- Joins a servo motor, a strain wave reducer and a robot's base on the shoulder axis, and keeps the reducer's grease in.
- Datum: the reducer's input face, z 0, output upward.
- Reducer: flange Ø79, 8 thick, six M4 x 16 on Ø71 from above; a pilot Ø48 x 2 stands below its input face.
- Motor below, face at z -12: pilot Ø50 x 2.5, four M5 x 16 on Ø70 through its 6 mm flange; 14 mm shaft.
- Base: bore Ø86, seat at z 5 inside a Ø106 recess, eight M4 on Ø94 from above.
- The arm turns over it at z 16.3.
- Torque 44 N m at peak, tilt 36 N m.
- Motor and reducer axes must agree closely, as the wave generator sits straight on the motor shaft.

Everything here is round and coaxial, so I turn it from 6061-T6. The reducer's and motor's seats are cut in one chucking, which puts both on one axis.

The reducer lies in a 79 mm recess. A 50 mm bore centres the motor from below and lets its shaft through; at the top it clears the reducer's 48 mm pilot by 1 mm all round. Outside, an 86 mm spigot, 17 mm long, enters the base, and a 104 mm rim rests on its seat. The rim ends at z 15.5, 0.8 mm under the arm, so the eight screw heads are sunk in counterbores 4.5 mm deep.

Each face has a groove for a 54 x 1.5 mm O-ring. At 1.15 mm deep it squeezes the cord by 0.35 mm. Both rings lie between the bore and the screw circles, so the M4 and M5 threads can run right through the 12 mm web without leaking grease.

The part in build123d (millimetres):

```python
"""J1 flange."""

import functools
import math
from build123d import *

CLEAR = {3: 3.4, 4: 4.5, 5: 5.5}
SLIP = 0.03  # comes off every spigot


def polar(r, angle, about=(0, 0)):
    return (about[0] + r * math.cos(math.radians(angle)), about[1] + r * math.sin(math.radians(angle)))


def circle_of(d, count, start=0, about=(0, 0)):
    return [polar(d / 2, start + 360 * k / count, about) for k in range(count)]


def at_height(points, z):
    return [(x, y, z) for x, y in points]


def polygon(points, plane=Plane.XY):
    return Face(Wire.make_polygon([plane.from_local_coords(p) for p in points]))


def turned(outside, inside=()):
    """The half section of a round piece, from its (diameter, z) corners, both lists rising in z."""
    inside = inside or [(0, outside[0][1]), (0, outside[-1][1])]
    return polygon([(d / 2, z) for d, z in [*outside, *inside[::-1]]], Plane.XZ)


def step(d, z0, z1, low=0.0, high=0.0):
    """One diameter of such a list, its ends chamfered; negative chamfers open a bore."""
    return [(d - 2 * low, z0)] * bool(low) + [(d, z0 + abs(low)), (d, z1 - abs(high))] + [(d - 2 * high, z1)] * bool(high)


def rod(centre, d, z0, z1):
    return Solid.make_cylinder(d / 2, abs(z1 - z0), Plane((*centre, min(z0, z1))))


J1_SEAT_Z = 181
J1_FLANGE_D = 104
J1_SPIGOT_D = 86
J1_FLANGE_SCREWS = circle_of(94, 8, 22.5)
J1_GEAR_Z = 176
GEAR_FLANGE_D = 79
GEAR_SCREWS = circle_of(71, 6)
MOTOR = {
    200: dict(side=60, long=56, flange=6, pilot=50, circle=70, screw=5, shaft=14, out=30, bearing=(15, 32, 9), rotor=28),
    100: dict(side=40, long=55, flange=5, pilot=30, circle=46, screw=3, shaft=8, out=25, bearing=(10, 22, 6), rotor=17),
}


def motor_screws(watts):
    return circle_of(MOTOR[watts]["circle"], 4, 45)


FLANGE_THICK = 12
FLANGE_TOP = 191.5
FLANGE_BORE_D = 8
FLANGE_BORE_DEEP = 4.5
O_RING = 54
O_CORD = 1.5
O_DEEP = 1.15
SEAT_AT, RIM_AT = J1_SEAT_Z - J1_GEAR_Z, FLANGE_TOP - J1_GEAR_Z
J1_FLANGE_OUT = [*step(J1_SPIGOT_D - SLIP, -FLANGE_THICK, SEAT_AT, 1), *step(J1_FLANGE_D, SEAT_AT, RIM_AT, high=0.5)]
J1_FLANGE_IN = [*step(MOTOR[200]["pilot"], -FLANGE_THICK, 0, -0.5), *step(GEAR_FLANGE_D, 0, RIM_AT, high=-0.5)]


def groove_walls(ring):
    return ring - 0.4, ring + 2 * O_CORD + 0.8


def o_ring_groove(ring, z):
    inner, outer = groove_walls(ring)
    return turned(step(outer, z, z + O_DEEP), step(inner, z, z + O_DEEP))


@functools.cache
def make_j1_flange():
    with BuildPart() as part:
        revolve(turned(J1_FLANGE_OUT, J1_FLANGE_IN), Axis.Z)
        revolve([o_ring_groove(O_RING, -O_DEEP), o_ring_groove(O_RING, -FLANGE_THICK)], Axis.Z, mode=Mode.SUBTRACT)
        add([rod(p, d, -FLANGE_THICK, 0) for points, d in ((GEAR_SCREWS, 4), (motor_screws(200), 5)) for p in points], mode=Mode.SUBTRACT)
        with Locations(*at_height(J1_FLANGE_SCREWS, RIM_AT)):
            CounterBoreHole(CLEAR[4] / 2, FLANGE_BORE_D / 2, FLANGE_BORE_DEEP, RIM_AT - SEAT_AT)
    return part.part


result = make_j1_flange()
```
